Thirty thousand a year, five to a motor: the sliding vanes that seal and drive an air drill's rotor.

Radii are from the rotor's axis. Each vane slides in a slot 1.6 mm wide that runs from radius 4 to 11.25 mm. It rubs on a cylinder of 26.6 mm bore whose centre lies 2.0 mm off that axis, and its ends face two plates 34 mm apart. To start the motor, air comes through grooves in one end plate, at radii of 5.1 to 6.9 mm, and has to get under the vane and lift it. After that, rotation holds it out.

Air reaches 7 bar on one face. The rotor turns at up to 15,000 rpm, with oil mist as the only lubricant.

Where rotor and cylinder nearly touch, the vane's edge stands at 11.28 mm and the slot's floor at 4, so there is room for 7.28 mm. I make it 7.1 mm high. Opposite, it stands 4.0 mm out and its middle keeps 3.1 mm in the slot. There 7 bar bends it with 0.7 × 4.03² / 2 over 1.5² / 6, or 15 MPa.

Phenolic laminate carries that easily, runs on thin oil and is light. At 0.45 g the vane presses on the cylinder with about 11 N at full speed; steel would press nearly six times as hard and wear the bore.

The inner corners are cut away, so the ends are only 4.8 mm high. Even with the vane fully in, its end then stands at a radius of 6.3 mm, and air from the grooves gets beneath it. The length of 33.88 mm leaves 0.06 at each end. It is milled from sheet sanded to 1.5 mm, +0/−0.05: as bought, sheet can be more than 0.1 mm too thick, and the vane would jam in its slot.

CAD program (OpenSCAD, mm):

```openscad
// Vane. The sealing edge lies on the x axis; the cut corners let air under the vane.

$fn = 96;

cylinder_l = 34;
vane_t = 1.5;
vane_h = 7.1;
vane_end_h = 4.8;
vane_l = cylinder_l - 0.12;
vane = [
    [-vane_l / 2, 0],
    [-vane_l / 2, -vane_end_h],
    [-vane_l / 4, -vane_h],
    [vane_l / 4, -vane_h],
    [vane_l / 2, -vane_end_h],
    [vane_l / 2, 0]
];

linear_extrude(height = vane_t, center = true)
    polygon(vane);
```
